The robot's upper arm has two steel side cheeks, 144 mm apart inside. Two cross members tie them together, and we want one part for both, 60 a year.

The rear one also rests on two lugs, each 10 mm thick, with their middles 20 mm either side of the arm's centreline. Through these the elbow actuator passes its force. In the worst case the lugs load the member with 6.9 kN together, square to its length.

The front one carries a small driving camera underneath, 38 mm to the right of the centreline. The camera hangs on one M6 x 40 screw put in from above, which needs 10 mm of thread in the camera. Everything is welded to steel and painted afterwards.

A square tube gives flat faces to weld against lugs and cheeks and a flat seat for the camera. I take 30 x 30 x 2 mm S355, sawn to 144 mm. The 40 mm screw passes the 30 mm section and leaves exactly the 10 mm that the camera needs.

For the rear place, each lug brings 3.45 kN at 52 mm from a cheek. Even with ends free to turn, that is 3,450 x 52 / 1,815 mm3 = 99 MPa, or at most 140 MPa if the load comes in diagonally, against 355.

Two 6.6 mm holes go through top and bottom, 38 mm either side of the middle. Only one is used for the camera, but with the pair the tube can be welded in either way round and serves in both places. At the holes the section is weaker, but the bending has dropped too, and the stress there is about 80 MPa with the load square to the drilled faces.

The part in CadQuery (millimetres):

```python
"""Cross tube."""

import cadquery as cq

CLEAR = {3: 3.4, 4: 4.5, 5: 5.5, 6: 6.6, 8: 9, 10: 11}  # ISO 273 medium holes
CHEEK_IN = 72
CROSS_TUBE = 30
DRIVE_CAMERA_Z = 38


def square_tube(size, wall, radius, start, end):
    """Along X."""
    length = end - start
    plane = cq.Workplane("YZ").workplane(offset=start)
    bore = plane.rect(size - 2 * wall, size - 2 * wall).extrude(length).edges("|X").fillet(radius - wall)
    return plane.rect(size, size).extrude(length).edges("|X").fillet(radius).cut(bore)


holes = (
    cq.Workplane("XZ")
    .pushPoints([(x, 0) for x in (-DRIVE_CAMERA_Z, DRIVE_CAMERA_Z)])
    .circle(CLEAR[6] / 2)
    .extrude(CROSS_TUBE, both=True)
)

result = square_tube(CROSS_TUBE, 2, 4, -CHEEK_IN, CHEEK_IN).cut(holes)
```
